Behind each outlet flap of our vacuum pump sits a stop, which clamps the flap's fixed end and limits how far the free end can bend. There are two flaps in a pump and we build 1,000 pumps a year, so 2,000 stops.

With the port's centre as datum:

- The flap is spring strip, 0.15 mm thick and 8 mm wide, from 4.5 mm before the port to 19.5 mm beyond it.
- It lies on a flat face at least 9 mm wide, with walls beside it.
- One M3 screw, 15 mm from the port, holds flap and stop. Its lock washer is 6 mm across.
- The flap must be free to bend from 11 mm inward and may rise 1.2 mm at most over the port.

Oil pushed out at start strikes the flap against the stop. Allow 2 bar on the 4 mm port: 0.2 N/mm² × 12.6 mm² = 2.5 N. The whole valve stays under mineral oil.

The stop is a strip of 1 mm DC01 with a single 6° bend. Laser and press brake make it without special tools, and the oil bath slows rust on the plain steel.

The bend lies 11 mm from the port. Over that length 6° gives the allowed rise: 11 × tan 6° = 1.2 mm. It also leaves 1 mm between bend and lock washer, so the washer sits on flat metal.

The strip is 8 mm wide, like the flap, and clears the walls of the 9 mm face. The leaning arm runs 4.4 mm past the port and so backs the flap almost to its tip.

The weakest section is through the 3.4 mm screw hole, where 4.6 mm of width is left. Taking the full lever to the port, 2.5 N × 15 mm / (4.6 × 1² / 6) = 49 MPa, well within what this soft steel bears.

CAD program (CadQuery, mm):

```python
"""Valve stop."""

from math import cos, radians, sin, tan
import cadquery as cq


def polar(r, angle, x=0):
    return (x + r * cos(radians(angle)), r * sin(radians(angle)))


CLEAR = {3: 3.4, 4: 4.5, 5: 5.5, 8: 9}
VALVE_SCREW = 15
REED_W = 8
REED_END = 4.5
STOP_T = 1
STOP_ROOT = 4
REED_LIFT = 6

STOP_ARM = VALVE_SCREW - STOP_ROOT + REED_END

knee = VALVE_SCREW - STOP_ROOT
x, z = polar(STOP_ARM, 180 - REED_LIFT, knee)

# Half the sheet's thickness, square to the lifted arm, and the shift of the corners at the knee
dx, dz = polar(STOP_T / 2, 90 - REED_LIFT)
mitre = STOP_T / 2 * tan(radians(REED_LIFT / 2))

stop = (
    cq.Workplane("XZ")
    .polyline([
        (VALVE_SCREW + REED_END, 0),
        (VALVE_SCREW + REED_END, STOP_T),
        (knee + mitre, STOP_T),
        (x + dx, z + STOP_T / 2 + dz),
        (x - dx, z + STOP_T / 2 - dz),
        (knee - mitre, 0),
    ])
    .close()
    .extrude(REED_W / 2, both=True)
)

# The bend: inside radius above, outside radius below
stop = stop.edges(cq.selectors.NearestToPointSelector((knee + mitre, 0, STOP_T))).fillet(STOP_T)
stop = stop.edges(cq.selectors.NearestToPointSelector((knee - mitre, 0, 0))).fillet(2 * STOP_T)

screw_hole = cq.Workplane("XY").center(VALVE_SCREW, 0).circle(CLEAR[3] / 2).extrude(STOP_T)

result = stop.cut(screw_hole)
```
